Two opposed screws with equal roots, axes 102 apart, carry glass slides (75–76.2 × 25–26 × 1–1.2) through a blood-smear stainer. Design the rear one. Datum: mid-length, drive end positive.

Slides load upright, spanning axis height, at marks 3.2 apart from +177.6 to +126.4. A ramp from +124 to +112 tips them flat, undersides 5.8 below the axis, on rails 18 sideways from it. They advance 28 a turn and leave the rails at −164.

Inward bush flanges, 16 across with 8.1 bores, face ±194.5; the free one may sit 0.7 closer. An 11-long pinion on a 6 shaft, flat 2.5 off axis, starts at +201. Seen from there, the screw turns clockwise at 1 rpm, and its pushing face passes +118 at 50° anticlockwise from the flat. A sensor tip at −186, 15 out, reads a 6 × 2 magnet. Jam torque: 0.2 N·m. Yearly: 1,000.

The screw is turned from 6061-T6 with its left-hand flight chased in, then anodised because glass rubs along it. A 25 root leaves 77 between the screws for a 76.2 slide.

The flight is 1.2 thick. At 3.2 pitch it leaves 2.0 grooves for loading. One turn of 8 pushes a slide's foot over the ramp, one of 31 gives it room to fall, and nine of 28 leave 26.8 for a flat slide. The flight ends at −171, past the rails, so it pushes the rear edge off.

Crests are 31 across where slides stand and 34 where they lie. Below axis height, a 75 slide that has shifted against the far root would slip past a 31 crest.

The drive-end shoulder has 0.3 play and takes the thrust, up to 2π × 200/3.2 = 390 N at a jam. The free end has 1.0 for the bush's scatter. A pocket 2.5 deep holds the magnet 3 from the sensor.

CAD program (CadQuery, mm):

```python
"""Rear spiral."""

import cadquery as cq

PLATE_IN = 196
ROOT_D, FINE_D, COARSE_D, FLIGHT = 25, 31, 34, 1.2
FINE_PITCH, FINE_TURNS = 3.2, 22
PITCHES = [8, 31] + 9 * [28]  # one turn pushes a slide's foot up the ramp, one gives it room to fall, the others carry it flat
KINK, KINK_ANGLE = 118, 50  # where the pitch opens
RISE = (KINK - 2, KINK)  # here the crest rises on a cone
INDEX_Y, INDEX_SEAT = 186, 10  # a magnet in the rear spiral marks each turn
FLAT = 2.5
CLIP_D = 4
BUSH_FLANGE = 1.5
END_PLAY = 0.3
HUB = 11
GEAR_Y = -201
SHOULDER = PLATE_IN - BUSH_FLANGE - END_PLAY  # the drive end takes the thrust
FREE_SHOULDER = SHOULDER - 0.7  # room for the scatter of the free end's bush
CLIP_AT = -GEAR_Y + HUB + 0.2
SPIRAL_OUTLINE = [(3.45, -201), (3.95, -200.5), (3.95, -FREE_SHOULDER), (ROOT_D / 2, -FREE_SHOULDER), (ROOT_D / 2, SHOULDER), (3.95, SHOULDER), (3.95, -GEAR_Y), (3, -GEAR_Y),
                  (3, CLIP_AT), (CLIP_D / 2, CLIP_AT), (CLIP_D / 2, CLIP_AT + 0.75), (3, CLIP_AT + 0.75), (3, 214.7), (2.7, 215)]
CREST_OUTLINE = [(COARSE_D / 2, KINK - sum(PITCHES) + 2), (COARSE_D / 2, RISE[0]), (FINE_D / 2, RISE[1]), (FINE_D / 2, KINK + FINE_TURNS * FINE_PITCH - 0.3)]


def turned(outline):
    points = [(0, outline[0][1]), *outline, (0, outline[-1][1])]
    return cq.Workplane("XZ").polyline(points).close().revolve(360, (0, 0, 0), (0, 1, 0))


def ring(d, z0, z1):
    return turned([(d / 2, z0), (d / 2, z1)])


def flight_at(turns):
    """Where the pushing face of a spiral's flight lies, so many turns past the point where the pitch opens."""
    return KINK - min(turns, 0) * FINE_PITCH - sum(pitch * min(max(turns - n, 0), 1) for n, pitch in enumerate(PITCHES))


def turn_of_flight(pitch, d):
    helix = cq.Wire.makeHelix(pitch, pitch, ROOT_D / 2, lefthand=True)
    root = ROOT_D / 2 - 0.5
    return (
        cq.Workplane("XZ")
        .moveTo(root, 0)
        .rect(d / 2 - root, FLIGHT, centered=False)
        .sweep(helix, isFrenet=True)
    )


kinds = FINE_TURNS * [turn_of_flight(FINE_PITCH, FINE_D)] + [turn_of_flight(pitch, COARSE_D) for pitch in PITCHES]
turns = [
    cq.Workplane(obj=kind.val().moved(cq.Location((0, 0, flight_at(n)), (0, 0, 1), KINK_ANGLE)))
    for n, kind in enumerate(kinds, 1 - FINE_TURNS)
]

end, *_, start = [z for _, z in CREST_OUTLINE]
crest = turned([(COARSE_D - FINE_D / 2, RISE[0] - 2), *CREST_OUTLINE[2:]])
turns[0] = turns[0].cut(ring(40, start, SHOULDER))
turns[FINE_TURNS] = turns[FINE_TURNS].cut(ring(40, RISE[0] - 2, SHOULDER).cut(crest))
turns[-1] = turns[-1].cut(ring(40, -SHOULDER, end))

flat = cq.Workplane("XY", origin=(FLAT, -5, -GEAR_Y)).box(5 - FLAT, 10, 220 + GEAR_Y, centered=False)
magnet = cq.Workplane("YZ", origin=(INDEX_SEAT, 0, -INDEX_Y)).circle(6.1 / 2).extrude(3)

result = (
    turned(SPIRAL_OUTLINE)
    .cut(flat)
    .union(cq.Workplane().newObject([turn.val() for turn in turns[::2]]))
    .union(cq.Workplane().newObject([turn.val() for turn in turns[1::2]]))
    .cut(magnet)
)
```
